- Carries eleven controls of a boring machine with a left and a right head. It is wired on the bench, then closes a sloping console against dust.
- Datum: middle of the console's opening, 930 x 74 mm. Twelve M4 threads surround it at ±94.5, ±283.5 and ±472.5 along, ±44.5 up. A soft gasket lies between.
- For each head: start button, motor selector, lock selector, air throttle. Shared: lamp, emergency stop, isolator.
- Buttons, selectors, lamp and stop fit 22.3 mm holes and have bezels of about 30 mm. Buttons and selectors have a lug 3 mm wide, reaching 12.7 mm above centre, against turning.
- Throttles: M12 neck.
- Isolator: 58 mm body, 12 mm neck, four M4 screws on a 48 mm square. The clamps on its right need 210 mm clear for a straight screwdriver.
- Earth: an M6 x 16 weld stud on the plate's back, 305 mm left of the datum and 24 mm below it, takes the strap from the console.
- 300 a year.

Eleven devices share a strip only 74 mm high, so they stand in one row. The plate is 960 x 104 mm, flat S235 sheet of 2.28 mm, with every hole laser cut. It laps the opening by 15 mm all round, and its twelve screws run along the middle of that lap to press the gasket evenly.

The lamp is at +65 mm. On either side, 50 mm apart, follow lock selector, motor selector, throttle and start button, so each head's controls are on its own side. That pitch leaves 20 mm between bezels for fingers.

The isolator is at -390 and the emergency stop at +390. Moving the row off the middle leaves about 210 mm between the isolator's body and the nearest contact block, which lets the screwdriver in.

Six of the 22.3 mm holes have a notch 3.2 mm wide at the top for the lug. Throttles and isolator have 12.5 mm holes. Paint and gasket part the plate from the earthed console, so it needs its own earth strap. The stud for this, which the model leaves out, is welded on before coating, and its thread and flange are masked. The plate is coated before the devices go in.

The model, in CadQuery:

```python
"""Fascia. x runs along the console (the places named Y lie on it) and y up its slope; z = 0 is the plate's outer face, 3.8 in front of the console's opening."""

import cadquery as cq

SHEET = 2.28
FASCIA_W, FASCIA_H, FASCIA_LAP = 930, 74, 15  # the console's opening, and how far the fascia laps it
FASCIA_SCREWS = [((k / 5 - 0.5) * (FASCIA_W + FASCIA_LAP), s * (FASCIA_H + FASCIA_LAP) / 2) for k in range(6) for s in (-1, 1)]
OPENING_CORNER = 8
ISOLATOR_Y = -390
LAMP_Y, DEVICE_PITCH = 65, 50  # the row stands off the middle, which leaves 210 for a straight screwdriver at the isolator's outgoing clamps
SELECTOR_Y = [LAMP_Y + k * DEVICE_PITCH for k in (-2, -1, 1, 2)]  # motor 1, lock 1, lock 2, motor 2
THROTTLE_Y = [LAMP_Y + k * DEVICE_PITCH for k in (-3, 3)]
START_BUTTON_Y = [LAMP_Y + k * DEVICE_PITCH for k in (-4, 4)]
STOP_BUTTON_Y = 390
DEVICE_HOLE = 22.3  # IEC 60947-5-1
NOTCH_W, NOTCH_H, NOTCH_AT = 3.2, 3.9, 11  # against turning
SPINDLE_HOLE = 12.5  # for the isolator's shaft and the throttles' necks
ISOLATOR_HOLES = 48  # fixing holes apart, both ways
CLEAR = {3: 3.4, 4: 4.5, 5: 5.5, 6: 6.6, 8: 9, 10: 11}
SIDES = (-1, 1)


def square(pitch):
    return [(a * pitch / 2, b * pitch / 2) for a in SIDES for b in SIDES]


fascia = (
    cq.Workplane("XY")
    .rect(FASCIA_W + 2 * FASCIA_LAP, FASCIA_H + 2 * FASCIA_LAP)
    .extrude(-SHEET)
    .edges("|Z")
    .fillet(OPENING_CORNER)
    .faces(">Z")
    .workplane(origin=(0, 0, 0))
    .pushPoints(FASCIA_SCREWS)
    .hole(CLEAR[4])
    .pushPoints([(y, 0) for y in (LAMP_Y, *START_BUTTON_Y, STOP_BUTTON_Y, *SELECTOR_Y)])
    .hole(DEVICE_HOLE)
    .pushPoints([(y, NOTCH_AT) for y in (*START_BUTTON_Y, *SELECTOR_Y)])
    .rect(NOTCH_W, NOTCH_H)
    .cutThruAll()
    .pushPoints([(y, 0) for y in (ISOLATOR_Y, *THROTTLE_Y)])
    .hole(SPINDLE_HOLE)
    .pushPoints([(ISOLATOR_Y + u, v) for u, v in square(ISOLATOR_HOLES)])
    .hole(CLEAR[4])
)

result = fascia
```
